Conductor from a wire clamp to a relay blade, 10 A at up to 55 °C ambient; 200,000 a year.

Datum: the clamp's screw axis at its face; y along the entering wire, z into the socket, x toward the socket's middle (mm).

The M3 screw's tip bears at z 12.9 with 830 N. A steel cage, 4.8 square outside and 3.2 wide inside, pulls the wire against the conductor's other face and closes to z 13.9. The wire, 0.5 to 2.5 mm², must meet a stop behind the cage. The moulded shaft there is 3.6 wide, from y -3.7 to 3.7.

A groove 3.15 wide, bottom at z 39.45, leads on. It is straight to y 4.85, then shifts x by 2.925 at 45°. Hold-down pads wait at z 40.5 near the clamp and at z 40.9 near the blade, where the spring leaf's 0.4 mm lap lies on the conductor.

The blade, 2.6 x 0.5, stands at x 2.925, y 11.5, from z 32 to 38.4. A spring leaf, welded on later, presses it toward the clamp side with about 4 N. The deck's inner face is at z 33.2.

Ten amperes and a groove of 3.15 mm lead to a strip of 2.8 x 0.8 mm: 2.24 mm², 4.5 A/mm². In brass, its length of about 47 mm has 6.2e-8 x 0.047 / 2.24e-6 = 1.3 milliohms, or 0.13 W. It is stamped and bent from one thickness, with inside radii of 0.7 mm, and tinned after the leaf is welded on.

The tongue passes through the cage. Two pips, 1 mm across and 0.2 high, are pressed up to bite the wire, and the tip is chamfered to lead it in. The strip then turns up at y 2.75, close behind the cage, so this riser is the wire's stop.

In the groove the strip follows the 45° shift at full width. Its last leg turns down beside the blade and serves as the fixed jaw, flat over about 3.4 mm of the blade. Its toe bends away by 15° to catch the blade as it enters.

CAD program (CadQuery, mm):

```python
"""NC strip outer left, drawn from the socket's origin: the clamp's screw axis is at x -9.525, y -17.2; z is as in the brief."""

from math import cos, hypot, radians, sin, tan
import cadquery as cq

WIDTH, LENGTH, HEIGHT = 27, 79, 61
END = LENGTH / 2
COLUMN = -1.5
PITCH, SETBACK = 6.35, 8.4
SILL = 12.9
AXIS_IN = 5.5
BLADE_T, BLADE_PITCH, FIRST_ROW = 0.5, 4.4, -5.7
STRIP_T, STRIP_W, STRIP_R, TONGUE_IN, TONGUE_LEAD = 0.8, 2.8, 0.7, 2.6, 0.25
GRIP_D, GRIP_Y, GRIP_H = 1, (-1.6, 0.7), 0.2
RISER_IN, DROP = 8.65, (BLADE_T + STRIP_T) / 2
TOE_Z, TOE, TOE_FLARE = 34.8, 1.4, 15  # lead-in for the blade
JOG_ANGLE = 45  # at which a strip moves from terminal pitch to blade pitch
JOG_Y = -12.35
RUN_Z = 39.6


def lane(width, y0, y1):
    """Plan of a strip that moves from terminal pitch to blade pitch."""
    x0, x1 = COLUMN * PITCH, COLUMN * BLADE_PITCH
    run, mitre = (x1 - x0) / tan(radians(JOG_ANGLE)), -tan(radians(JOG_ANGLE) / 2)
    right, left = ([(x0 + d, y0), (x0 + d, JOG_Y + d * mitre), (x1 + d, JOG_Y + run + d * mitre), (x1 + d, y1)]
                   for d in (width / 2, -width / 2))
    return right + left[::-1]


def bends(corners):
    """Picks the edges across the sheet that stand at the given (y, z) corners."""
    return lambda e: any(hypot(e.Center().y - y, e.Center().z - z) < 0.01 for y, z in corners)


end = -END + 2 * SETBACK
tip, riser, jaw = end + TONGUE_IN, end + RISER_IN, FIRST_ROW - DROP
half, flare = STRIP_T / 2, radians(TOE_FLARE)
mitre = half * tan(flare / 2)
toe_y, toe_z = jaw - TOE * sin(flare), TOE_Z - TOE * cos(flare)

# the two sides of the bent sheet (y, z), from the tongue's tip to the toe
# the riser is the wire's stop
under = [(tip, SILL), (riser + half, SILL), (riser + half, RUN_Z), (jaw - half, RUN_Z),
         (jaw - half, TOE_Z + mitre), (toe_y - half * cos(flare), toe_z + half * sin(flare))]
over = [(tip, SILL + STRIP_T), (riser - half, SILL + STRIP_T), (riser - half, RUN_Z + STRIP_T),
        (jaw + half, RUN_Z + STRIP_T), (jaw + half, TOE_Z - mitre),
        (toe_y + half * cos(flare), toe_z - half * sin(flare))]

sheet = (
    cq.Workplane("YZ", origin=(-WIDTH / 2, 0, 0))
    .polyline(under + over[::-1]).close()
    .extrude(WIDTH)
)
sheet = sheet.edges("|X").filter(bends([over[1]] + under[2:5])).fillet(STRIP_R)
sheet = sheet.edges("|X").filter(bends([under[1]] + over[2:5])).fillet(STRIP_R + STRIP_T)

strip = sheet.intersect(
    cq.Workplane("XY").polyline(lane(STRIP_W, tip, FIRST_ROW)).close().extrude(HEIGHT)
)

# the tongue's tip is coined to lead the wire in
strip = strip.faces("<Y").edges(">Z").chamfer(TONGUE_LEAD)

# two sharp pips pressed up from the tongue bite the wire
pips = (
    cq.Workplane("XY", origin=(COLUMN * PITCH, end + AXIS_IN, SILL))
    .pushPoints([(0, y) for y in GRIP_Y])
    .circle(GRIP_D / 2)
    .extrude(GRIP_H)
)
result = strip.union(pips.translate((0, 0, STRIP_T))).cut(pips)
```
